On each side of a robot's launcher frame, an upright post and a sloping rail end near each other without touching. This part joins them. Datum: the post's centreline at its top end; x toward the rail, y up.

- Both are 25.4 mm square aluminium tubes with 3.2 mm walls, their outer faces in one plane.
- The rail's centreline ends at (49, -7) and runs down and away at 56 degrees to the horizontal.
- A bolt crosses inside the rail at (57, -18). Nothing may enter the tube there.
- In a collision the joint carries 300 N in any direction in that plane.
- The tubes can be reached from outside only, and the shop doesn't weld.
- 1,600 a year.

With access from one side and no welding, a flat plate with blind rivets is the simplest joint. It is laser-cut from 3 mm 5052 sheet and tumbled to take off the sharp edges.

One edge follows the post and the other the rail, so the plate narrows toward the top, where the tubes converge. It is 51.5 mm high, enough for four holes at 12.7 mm pitch on each tube. The top hole on the rail stays empty because the crossing bolt lies behind it.

The three rivets on the rail are the weak side. If they took the whole moment, 300 N × 71 mm = 21.3 N m, the outer ones would carry about 840 N, plus 100 N of direct load. That presses on the 3 mm plate with about 65 MPa, which is little for 5052. The rivets are the limit: in aluminium, 4.8 mm across, each shears at 1.1 kN or more, against 940 N here, so the joint holds.

Hole centres stand 7.35 mm from the long edges, and the corners are rounded to 6 mm.

The model, in build123d:

```python
"""Top gusset. The origin lies on the post's centreline at the plate's lower edge, 57 mm below the post's top end; x toward the rail, y up."""

import math
from functools import cache
from build123d import *

IN = 25.4
SHEET = 3
HOLE_10 = 5.1
Z_TOP = 133  # height at which the slope starts
GRID = IN / 2  # pitch of the rivet holes
INCLINE = 56
FOOT_X = 106.5
COS, SIN = math.cos(math.radians(INCLINE)), math.sin(math.radians(INCLINE))
TUBE = IN
UPRIGHT_X = FOOT_X - 18.09 * IN + TUBE / 2
GUSSET_Z, GUSSET_EDGE = (650, 701.5), IN / 4
GUSSET_RIVETS_Z = [657 + k * GRID for k in range(4)]
GUSSET_RIVETS_S = [642 + k * GRID for k in range(4)]  # the last stays empty: a bolt crosses the rail behind it


def outline(*corners):
    """A face through corners (x, y) or (x, y, radius), facing +z."""
    if sum(a[0] * b[1] - b[0] * a[1] for a, b in zip(corners, corners[1:] + corners[:1])) < 0:
        corners = corners[::-1]
    with BuildSketch() as face:
        Polygon(*[c[:2] for c in corners], align=None)
        for x, y, radius in [c for c in corners if len(c) > 2]:
            fillet(face.vertices().sort_by_distance((x, y, 0))[0], radius)
    return face.sketch


def pierced(face, holes):
    """The face with round holes (x, y, diameter)."""
    with BuildSketch() as blank:
        add(face)
        for d in sorted({h[2] for h in holes}):
            with Locations(*[h[:2] for h in holes if h[2] == d]):
                Circle(d / 2, mode=Mode.SUBTRACT)
    return blank.sketch


def on_slope(s, n):
    """x and z of a point that lies s up the slope and n above the rail's top face."""
    return FOOT_X - s * COS + n * SIN, Z_TOP + s * SIN + n * COS


def flat_piece(blank, t=SHEET):
    with BuildPart() as piece:
        extrude(blank, t)
    return piece.part


GUSSET_HOLES = [(0, z - GUSSET_Z[0]) for z in GUSSET_RIVETS_Z] + [(x - UPRIGHT_X, z - GUSSET_Z[0]) for x, z in (on_slope(s, -TUBE / 2) for s in GUSSET_RIVETS_S)]


def top_gusset_blank():
    height, edge = GUSSET_Z[1] - GUSSET_Z[0], GUSSET_EDGE + 1
    slant = lambda z: FOOT_X - UPRIGHT_X + (edge - TUBE / 2 - (z - Z_TOP) * COS) / SIN
    return pierced(outline((-edge, 0, 6), (slant(GUSSET_Z[0]), 0, 6), (slant(GUSSET_Z[1]), height, 6), (-edge, height, 6)), [(x, y, HOLE_10) for x, y in GUSSET_HOLES])


@cache
def make_top_gusset():
    return flat_piece(top_gusset_blank())


result = make_top_gusset()
```
